A 75 kg control cabinet, 250 mm deep, hangs on the end of a power pack's frame from two level rails, 550 mm apart in height. Each rail fits between two legs that stand 920 mm apart, to which it is welded, and takes two M12 bolts from behind, 320 mm and 820 mm from the left-hand leg's inner face as seen from behind, on its centre line. The legs are 100 mm square tubes with corners rounded to 10 mm. The cabinet's overhang pulls the upper rail outward with about 170 N, the nearby hammer shakes it all day, and production is 60 rails a year.

The load is small, so the rail only has to be stiff enough and easy to weld in line. A flat bar shape, 918 × 80 × 10 mm, is laser cut from S355 with its two holes. It fits between the legs, so its face can be set flush with theirs and the cabinet lies flat. A rail of 920 mm would be exactly as long as the gap, and between legs that are slightly close it would stand proud of them; at 918 mm it has 1 mm at each end for fit-up. The welder sets it midway between the legs, so that the holes of both rails line up. The legs' rounded corners leave a groove in front of each end; it is welded full and ground flush, with a fillet behind.

The outward pull bends it the weak way. With 85 N at each bolt the moment is about 21 N·m at the bolt nearer the middle, where the hole leaves 66.5 mm of the width, and 20,700 / (66.5 × 10² / 6) = 19 MPa. That leaves room for shaking many times as strong as the dead load.

The holes are 13.5 mm for M12. The 1.5 mm of play takes up what the welder misses between upper and lower rail. Plain holes also let the bolts go in from behind, where the cabinet has its threads.

The part in CadQuery (millimetres):

```python
"""Cabinet rail, seen from behind. x starts at the left-hand leg's outer face, 100 before its inner face; z = 0 is the face toward the cabinet."""

import cadquery as cq

PACK_W = 1120
SHS = 100
CABINET_BOLTS = ((420, 920), (600, 1150))
RAIL_T = 10
RAIL_GAP = 1  # at each end, for fit-up between the legs


def make_cabinet_rail():
    return (
        cq.Workplane("XY")
        .moveTo(PACK_W / 2, 0)
        .rect(PACK_W - 2 * (SHS + RAIL_GAP), 80)
        .extrude(RAIL_T)
        .pushPoints([(y, 0) for y in CABINET_BOLTS[0]])
        .circle(13.5 / 2)
        .cutThruAll()
    )


result = make_cabinet_rail()
```
